Design the front end piece of a small stepping motor, which also joins it to a gearhead. Zero is the stator's front face, forward positive.

The stator is 38 mm square with corners at 42.5 mm, bored 22.1 mm. The rotor ends at -1.75 mm and has a 0.05 mm air gap, so the bearing must sit true to that bore. Coil ends and insulation fill a ring from 24.5 to 31.9 mm diameter, with four pegs, 1.8 mm across at the foot, on a 16.1 mm radius at 72, 108, 252 and 288°, all up to 5.3 mm high.

The 5 x 16 x 5 bearing lies at 3 to 8 mm and takes 20 N of thrust both ways. In front turns a hub, 7.5 mm across, then 14 mm from 11.1 mm on. The gearhead's face is at 10.5 mm, with a 28 mm bore 4.2 mm deep; its grease must stay in. Four M3 screws come from the rear on a 26.2 mm square: one diagonal pair ends here, the other passes on. We build 3,000 a year.

The room round the coil ends is awkward to mill and easy to cast, so at 3,000 a year this is an A380 die casting with draft inside and out. Only working faces are turned.

A 22.09 mm spigot, 1.2 mm long, centres the piece in the stator bore and stays 0.55 mm clear of the rotor. The 16 mm bearing seat is turned in the same chucking, which holds its position to the spigot within 0.02 mm. The seat ends at 8.3 mm, leaving 0.3 mm for a shim in front of the bearing. A groove at 2 mm takes a retaining ring, so thrust is held both ways.

The coil room is eight-sided and 5.6 mm deep, 0.3 mm more than the pegs need. In front, a 27.97 mm pilot, 4 mm high, enters the gearhead and carries an O-ring groove. It is hollow, 21 mm across, round the hub. Two corner holes are tapped M3, two are 3.2 mm clear.

The model, in build123d:

```python
"""Front bracket."""

from math import radians, tan
from build123d import *

FRAME_FLATS, FRAME_CORNERS = 38, 42.5  # motor and toothed ring: a square with turned corners
REAR_LENGTH = 13.5
STACK_LENGTH = 15
FRONT_LENGTH = 10.5
LEAD_IN = 0.4
X_STACK = REAR_LENGTH
X_FRONT = X_STACK + STACK_LENGTH
ROTOR_D, AIR_GAP = 22, 0.05  # the rotor is ground h6, the stator honed H6
STATOR_BORE = ROTOR_D + 2 * AIR_GAP
BOLT_SQUARE, BOLT_THREAD, BOLT_HOLE = 26.2, 3, 3.2
MOTOR_BEARING = (5, 16, 5)  # 625 2RS; the front one is fixed both ways, and keeps the gear's grease out of the motor
SHIM = 0.3  # picked at assembly: the front one leaves its bearing no play, the rear one sets the wave washer's gap
BORE_RING = 1
BORE_GROOVE_D = 16.8
BORE_GROOVE = 1.1
X_FRONT_BEARING = 31.5
X_BORE_RING = X_FRONT_BEARING - BORE_RING
OUTER_DRAFT, INNER_DRAFT, BOSS_DRAFT = 1.3, 2.5, 1.5
ROOM_FLATS, ROOM_CORNERS, ROOM_ROUND, ROOM_FILLET = 17.25, 16.2, 3, 1  # the eight-sided room for the coil ends
FRONT_ROOM = 5.6
BOSS_D, SPIGOT_D, SPIGOT_LENGTH, SPIGOT_CHAMFER = 22.7, STATOR_BORE - 0.01, 1.2, 0.2  # the spigot, js6, bears in two sheets
FRONT_SEAT = X_FRONT_BEARING - X_FRONT + MOTOR_BEARING[2] + SHIM
SHAFT_HOLE = 10
MOTOR_PILOT_D, MOTOR_PILOT_HEIGHT, MOTOR_PILOT_PLAY, PILOT_ROOM_D = 28, 4, 0.03, 21
O_RING_GROOVE_D, O_RING_GROOVE_WIDTH, O_RING_GROOVE_FROM = 26.4, 1.4, 0.9  # round the motor's pilot


def half_section(points):
    """The (r, z) outline of a turned piece."""
    with BuildSketch(Plane.XZ) as section:
        Polygon(*points, align=None)
    return section.sketch


def plain_ring(bore, outside, length):
    with BuildPart() as ring:
        Cylinder(outside / 2, length, align=UP)
        Cylinder(bore / 2, length, align=UP, mode=Mode.SUBTRACT)
    return ring.part


UP = (Align.CENTER, Align.CENTER, Align.MIN)
BOLTS = [(i * BOLT_SQUARE / 2, j * BOLT_SQUARE / 2) for i, j in ((1, 1), (-1, 1), (-1, -1), (1, -1))]
THROUGH_SCREWS, MOTOR_SCREWS = BOLTS[::2], BOLTS[1::2]


def bracket_block(length, stock=0.0):
    """A bracket's drafted outside, from the stator's face (z = 0); stock is what the casting has there for turning."""
    grow = stock * tan(radians(OUTER_DRAFT))
    r = FRAME_CORNERS / 2
    with BuildPart() as block:
        with BuildSketch(Plane.XY.offset(-stock)):
            Rectangle(FRAME_FLATS + 2 * grow, FRAME_FLATS + 2 * grow)
        extrude(amount=length + stock, taper=OUTER_DRAFT)
        revolve(half_section([(0, -stock), (r + grow, -stock), (r - length * tan(radians(OUTER_DRAFT)), length), (0, length)]), Axis.Z, mode=Mode.INTERSECT)
    return block.part


def coil_room(depth, stock=0.0):
    """The room for the coil ends, round the bearing boss."""
    grow, lean = stock * tan(radians(INNER_DRAFT)), tan(radians(BOSS_DRAFT))
    with BuildPart() as room:
        with BuildSketch(Plane.XY.offset(-stock)) as octagon:
            Rectangle(2 * (ROOM_FLATS + grow), 2 * (ROOM_FLATS + grow))
            Rectangle(2 * (ROOM_CORNERS + grow), 2 * (ROOM_CORNERS + grow), rotation=45, mode=Mode.INTERSECT)
            fillet(octagon.vertices(), ROOM_ROUND + grow)
        extrude(amount=depth + stock, taper=INNER_DRAFT)
        revolve(half_section([(0, -stock), (BOSS_D / 2 - stock * lean, -stock), (BOSS_D / 2 + depth * lean, depth), (0, depth)]), Axis.Z, mode=Mode.SUBTRACT)
        fillet(room.faces().sort_by(Axis.Z)[-1].edges(), ROOM_FILLET)
    return room.part


def spigot_section():
    """The end of the boss, which centres the bracket in the stator's bore."""
    r = SPIGOT_D / 2
    return half_section([(0, 0), (r, 0), (r, SPIGOT_CHAMFER - SPIGOT_LENGTH), (r - SPIGOT_CHAMFER, -SPIGOT_LENGTH), (0, -SPIGOT_LENGTH)])


def seat_section(depth):
    """The bearing seat, 16 H6."""
    r = MOTOR_BEARING[1] / 2
    return half_section([(0, -SPIGOT_LENGTH), (r + LEAD_IN, -SPIGOT_LENGTH), (r, LEAD_IN - SPIGOT_LENGTH), (r, depth), (0, depth)])


def pilot_room(stock=0.0):
    """Cast hollow round the cam's hub."""
    r, top = PILOT_ROOM_D / 2, FRONT_LENGTH + MOTOR_PILOT_HEIGHT + stock
    with BuildPart() as room:
        revolve(half_section([(0, FRONT_LENGTH), (r, FRONT_LENGTH), (r + (top - FRONT_LENGTH) * tan(radians(2 * INNER_DRAFT)), top), (0, top)]), Axis.Z)
        fillet(room.faces().sort_by(Axis.Z)[0].edges(), ROOM_FILLET)
    return room.part


BORE_GROOVE_FROM, SEAL_GROOVE_FROM = X_BORE_RING - X_FRONT, FRONT_LENGTH + O_RING_GROOVE_FROM

pilot_r, top = (MOTOR_PILOT_D - MOTOR_PILOT_PLAY) / 2, FRONT_LENGTH + MOTOR_PILOT_HEIGHT
with BuildPart() as bracket:
    add(bracket_block(FRONT_LENGTH))
    add(coil_room(FRONT_ROOM), mode=Mode.SUBTRACT)
    revolve(spigot_section(), Axis.Z)
    revolve(half_section([(0, FRONT_LENGTH), (pilot_r, FRONT_LENGTH), (pilot_r, top - LEAD_IN), (pilot_r - LEAD_IN, top), (0, top)]), Axis.Z)
    add(pilot_room(), mode=Mode.SUBTRACT)
    with Locations((0, 0, SEAL_GROOVE_FROM)):
        add(plain_ring(O_RING_GROOVE_D, MOTOR_PILOT_D, O_RING_GROOVE_WIDTH), mode=Mode.SUBTRACT)
    revolve(seat_section(FRONT_SEAT), Axis.Z, mode=Mode.SUBTRACT)
    with Locations((0, 0, BORE_GROOVE_FROM)):
        Cylinder(BORE_GROOVE_D / 2, BORE_GROOVE, align=UP, mode=Mode.SUBTRACT)
    Cylinder(SHAFT_HOLE / 2, top, align=UP, mode=Mode.SUBTRACT)
    with Locations(THROUGH_SCREWS):
        Cylinder(BOLT_THREAD / 2, FRONT_LENGTH, align=UP, mode=Mode.SUBTRACT)
    with Locations(MOTOR_SCREWS):
        Cylinder(BOLT_HOLE / 2, FRONT_LENGTH, align=UP, mode=Mode.SUBTRACT)

result = bracket.part
```
